The left shin of a small robot joins the knee's fork to the servo that pitches the ankle.

Datum: the fork's flat mounting face, z away from the knee, y across the leg, origin at the centre of its screws.
- Fork: 17 mm wide in x. Four 2 mm screws on a 12.5 mm circle, along x and y, go in from the shin's side.
- Ankle axis: along y, at x = -32.5, z = 28.3 mm.
- Servo: 30.5 mm wide in y, 21 mm high. Its nose, 10.5 mm from the axis, points 138 degrees from +x towards +z. The motor end reaches 30.5 mm the other way.
- Both side faces take 2 mm screws 8 mm noseward and 28 mm motorward, 8 mm either side of the centreline.
- A 6 mm shaft and a 5 mm boss stand out of these faces. Hubs 11 mm across go on them later.
- Two plugs, together 7.6 x 6.4 mm, enter the -y face 21 mm motorward.
- Knee stall: 1.37 N m.
- 1,000 a year.

With only 1,000 a year, and a servo that needs support on both faces, I fold a U from 1.2 mm 5052-H32 sheet. Its web screws to the fork, and two slanting cheeks run back to the ankle servo, 30.7 mm apart inside for a 30.5 mm case.

The shaft and boss would stop the servo from sliding in. Each cheek therefore has a 6.6 mm slot, open at the nose end, which leads to a 12 mm hole that also clears the hub. Three screw places hold each face. The fourth would fall on the cheek's edge.

The web is only 18 mm wide, so that the motor's lower corner can pass behind it with about 5 mm to spare. Each end of the web takes half of the knee's stall torque as twist, 3 x 685 / (18 x 1.2²) = 79 MPa, below the 110 or so at which this sheet yields in shear. A window of 8.8 x 7.4 mm in the -y cheek lets the plugs in. The other cheek needs none.

The part in build123d (millimetres):

```python
"""Left shin bracket."""

from math import cos, radians, sin
from build123d import *

SERVO_FACE = 15.25
MOUNT_NOSE = 8
MOUNT_TAIL = -28
MOUNT_Y = 8
SOCKET_X = -21
WINDOW = (8.8, 7.4)  # round both plugs
CLEAR = 2.2
CENTRE_HOLE = 7.4
SHEET, BEND_R = 1.2, 1.2
BEND = BEND_R + SHEET
BRACKET_PLAY = 0.1  # on each side of a servo that slides in between two flanges; the screws draw them in
BRACKET_OUT = SERVO_FACE + BRACKET_PLAY + SHEET
LAP = 10.7  # a bracket's edge, from the servo's axis
HUB_ROOM = 12
SHAFT_SLOT = 6.6
SHIN_HOLES = ((-12, -5), (-12, 3))  # two spare holes in each cheek; the servo has no screw places behind them
HORN_PCD = 12.5
PIN_HOLE = 1.7
LONG_FORK = 28
BASE_W = 17
SHIN = 65
SHIN_FORK_LEAN = 30
ANKLE_LEAN = 18


def outline(*corners):
    """A face through corners (x, y) or (x, y, radius)."""
    with BuildSketch() as face:
        Polygon(*[c[:2] for c in corners], align=None)
        for c in corners:
            if len(c) > 2:
                fillet(face.vertices().sort_by_distance((c[0], c[1], 0))[0], c[2])
    return face.sketch


def turned(point, angle, origin=(0, 0)):
    """A corner turned about the origin, then shifted; its radius stays."""
    c, s = cos(radians(angle)), sin(radians(angle))
    return (origin[0] + point[0] * c - point[1] * s, origin[1] + point[0] * s + point[1] * c, *point[2:])


def mounts(*xs):
    return [(x, way * MOUNT_Y) for x in xs for way in (1, -1)]


def horn_holes(angle=45):
    return [turned((HORN_PCD / 2, 0), angle + 90 * k) for k in range(4)]


def horn_pins(spin=0):
    return horn_holes(90 + spin)[::2]


def horn_face(spin=0, pins=True):
    """A centre hole and four screw holes round it, turned by spin; pins adds two pin holes, which this part leaves out."""
    with BuildSketch() as holes:
        Circle(CENTRE_HOLE / 2)
        with Locations(*horn_holes(45 + spin)):
            Circle(CLEAR / 2)
        if pins:
            with Locations(*horn_pins(spin)):
                Circle(PIN_HOLE / 2)
    return holes.sketch


def bend(side, start, end, inner=BEND_R, outer=BEND):
    """The quarter round between the web and a flange whose outer face is the plane side."""
    with BuildPart() as corner:
        with BuildSketch(Plane(side.from_local_coords((start, outer, -outer)), side.z_dir * -1, side.x_dir)):
            Circle(outer)
            Circle(inner, mode=Mode.SUBTRACT)
            Rectangle(outer, outer, align=Align.MAX, mode=Mode.INTERSECT)
        extrude(amount=end - start)
    return corner.part


SHIN_ANKLE = (-SHIN * sin(radians(SHIN_FORK_LEAN)), SHIN * cos(radians(SHIN_FORK_LEAN)) - LONG_FORK)
SHIN_SCREWS = [*mounts(MOUNT_NOSE), (MOUNT_TAIL, -MOUNT_Y)]


def on_ankle(point):
    """A point of the ankle pitch servo in the side view of the shin bracket."""
    return turned(point, 90 + SHIN_FORK_LEAN + ANKLE_LEAN, SHIN_ANKLE)


hand = 1

half, edge, side = BRACKET_OUT, BASE_W / 2 + 0.5, Plane.XZ.offset(BRACKET_OUT)
with BuildPart() as shin:
    with BuildSketch():
        Rectangle(2 * edge, 2 * (half - BEND))
        add(horn_face(-45, False), mode=Mode.SUBTRACT)
    extrude(amount=SHEET)
    with BuildSketch(side):
        add(outline((-edge, BEND), (edge, BEND), (edge, BEND + 3, 3), on_ankle((LAP, -LAP, 2)), on_ankle((LAP, LAP, 2)), on_ankle((-24, LAP, 3))))
        with Locations(Location(on_ankle((0, 0)), 90 + SHIN_FORK_LEAN + ANKLE_LEAN)):
            Circle(HUB_ROOM / 2, mode=Mode.SUBTRACT)
            Rectangle(2 * LAP, SHAFT_SLOT, align=(Align.MIN, Align.CENTER), mode=Mode.SUBTRACT)
            with Locations(*SHIN_SCREWS, *SHIN_HOLES):
                Circle(CLEAR / 2, mode=Mode.SUBTRACT)
    extrude(amount=-SHEET)
    add(bend(side, -edge, edge))
    mirror(about=Plane.XZ)
    with BuildSketch(Plane.XZ):
        with Locations(on_ankle((SOCKET_X, 0))):
            RectangleRounded(*WINDOW, 0.6, rotation=90 + SHIN_FORK_LEAN + ANKLE_LEAN)
    extrude(amount=hand * 2 * half, mode=Mode.SUBTRACT)

result = shin.part
```
